An air filter-regulator hangs outside the rear wall of a robot station, where people plug in hoses and drain its bowl. This part holds it.

Datum: the regulator's vertical axis, at the shoulder under its threaded neck.
- The wall's face is 66 mm from the axis; two M5 screws go through it, 36 mm apart and 32 mm above the shoulder.
- The neck is M36 × 1.5 and 18 mm long, with a ring nut 48 mm across and 11 mm high on top.
- The body below is 56 mm across, with hose ports to the sides 30 mm under the shoulder. One hose starts 26 mm farther from the wall than the axis.
- The regulator weighs 0.5 kg. Somebody may pull down on a hose with 100 N.
- Damp, dusty air. 200 a year.

An angle does it: a level arm with a hole for the neck, and a leg on the wall. The leg points up, because the ports and hoses are below and would be in the way of a screwdriver.

The pull on a hose sets the thickness. 100 N at 66 + 26 = 92 mm is 9.2 Nm. Across the two screw holes, 53 mm of the 64 mm width are left; at 4 mm thick that gives at most 9200 / (53 × 4² / 6) = 65 MPa, well inside what S235 bears. The neck has room for it: 4 mm of plate and 11 mm of nut on 18 mm of thread.

The hole for the neck is 36.5 mm, those for the screws 5.5 mm. The piece is laser-cut, tumbled because hands reach round it, bent once with a 4 mm radius and zinc-plated against the damp.

The part in CadQuery (millimetres):

```python
"""Regulator bracket.

The origin is on the regulator's axis at the arm's upper face, 4 mm above the shoulder; +X points to the wall and +Z up.
REAR_X, REGULATOR_AT and BRACKET_HOLES are places in the whole station.
"""

import cadquery as cq

CLEAR = {3: 3.4, 4: 4.5, 5: 5.5, 6: 6.6, 8: 9, 10: 11, 12: 13.5, 16: 17.5, 20: 22}
REAR_X = -470
REGULATOR_AT, REGULATOR_NECK, BRACKET_WIDTH, BRACKET_T, BRACKET_DROP, BRACKET_SCREWS = (-536, -150, 866), 36, 64, 4, 45, (18, 28)


def bent_section(wall, drop, t):
    """Closed outline of the L-shaped sheet, with sharp corners."""
    return [(-30, -t), (wall, -t), (wall, drop), (wall - t, drop), (wall - t, 0), (-30, 0)]


BRACKET_HOLES = [(REAR_X, REGULATOR_AT[1] + side * BRACKET_SCREWS[0], REGULATOR_AT[2] + BRACKET_SCREWS[1]) for side in (-1, 1)]

wall = REAR_X - REGULATOR_AT[0]
part = (
    cq.Workplane("XZ")
    .polyline(bent_section(wall, BRACKET_DROP, BRACKET_T))
    .close()
    .extrude(BRACKET_WIDTH / 2, both=True)
    .edges(cq.selectors.NearestToPointSelector((wall - BRACKET_T, 0, 0)))
    .fillet(BRACKET_T)
    .edges(cq.selectors.NearestToPointSelector((wall, 0, -BRACKET_T)))
    .fillet(2 * BRACKET_T)
)

neck = cq.Workplane("XY").circle((REGULATOR_NECK + 0.5) / 2).extrude(-BRACKET_T)
screws = (
    cq.Workplane("YZ", origin=(wall, 0, 0))
    .pushPoints([(y - REGULATOR_AT[1], z - REGULATOR_AT[2]) for _, y, z in BRACKET_HOLES])
    .circle(CLEAR[5] / 2)
    .extrude(-BRACKET_T)
)

result = part.cut(neck).cut(screws)
```
